- Threaded outlet at the lowest point of a drone's HDPE spray tank.
- Datum: outer face of the tank's floor, a flat patch 56 x 52 mm. The wall is 3 mm thick and has a 24 mm hole.
- A tap hangs on it by an M28 x 2 union nut with 12 mm of thread. The tap's flat seal, 18 mm inside and 27.4 mm outside, must bear 16 mm below the datum.
- Tap, filter and meter weigh 65 g together and hang to one side; the nut is tightened by hand.
- Nothing may hold back liquid when the tank drains.
- Farm chemicals, outdoors.
- 300 a year, permanently tight.

It has to be permanently tight in an HDPE wall, so I make it of HDPE too and spin-weld it: the two fuse, with no seal or glue. A round part suits that, and turning from tube needs no mould.

A 36 mm flange gives a weld face 6 mm wide round the hole. The weld melts away about 0.5 mm, and the neck sinks by as much. With a 2.5 mm flange and a spigot as long as the wall is thick, the spigot would then stand 0.5 mm proud inside and hold liquid back, with the seal's face only 15.5 mm below the datum. So the flange has 0.5 mm more on its tank side: it is turned 3 mm thick, with 2.5 mm of the 24 mm spigot beyond it. The weld brings both ends to their places, the spigot flush with the tank's inside and the seal's face 16 mm below the datum. The bore is 18 mm, matching the seal.

The M28 x 2 thread runs 10.5 mm and ends in a 3 mm relief, which lets the tool run out before the flange. Under the thread's root 3.6 mm of wall remains, enough for a nut tightened by hand.

The model, in CadQuery:

```python
"""Outlet neck."""

import cadquery as cq

LEAD_IN = 0.5
TANK_WALL = 3
OUTLET = dict(d=28, pitch=2, high=16, bore=18, flange=36, spigot=24)  # M28 x 2
NECK_FLANGE = 2.5  # once welded
WELD_MELT = 0.5  # extra on the flange's tank side: the neck sinks so far in the weld


def weld_neck(d, pitch, high, bore, flange, spigot):
    """A threaded neck that is spin-welded into the tank's wall, whose outside is z = 0. z points out of the tank, so the outlet is drawn upside down."""
    relief, root = NECK_FLANGE + 1.5 * pitch, d / 2 - 0.7 * pitch
    return (
        cq.Workplane("XZ")
        .polyline([
            (bore / 2, high), (root, high), (d / 2, high - 0.7 * pitch), (d / 2, relief), (root, relief), (root, NECK_FLANGE), (flange / 2, NECK_FLANGE),
            (flange / 2, -WELD_MELT), (spigot / 2, -WELD_MELT), (spigot / 2, LEAD_IN - TANK_WALL), (spigot / 2 - LEAD_IN, -TANK_WALL), (bore / 2, -TANK_WALL)])
        .close()
        .revolve(360, (0, 0), (0, 1))
    )


result = weld_neck(**OUTLET)
```
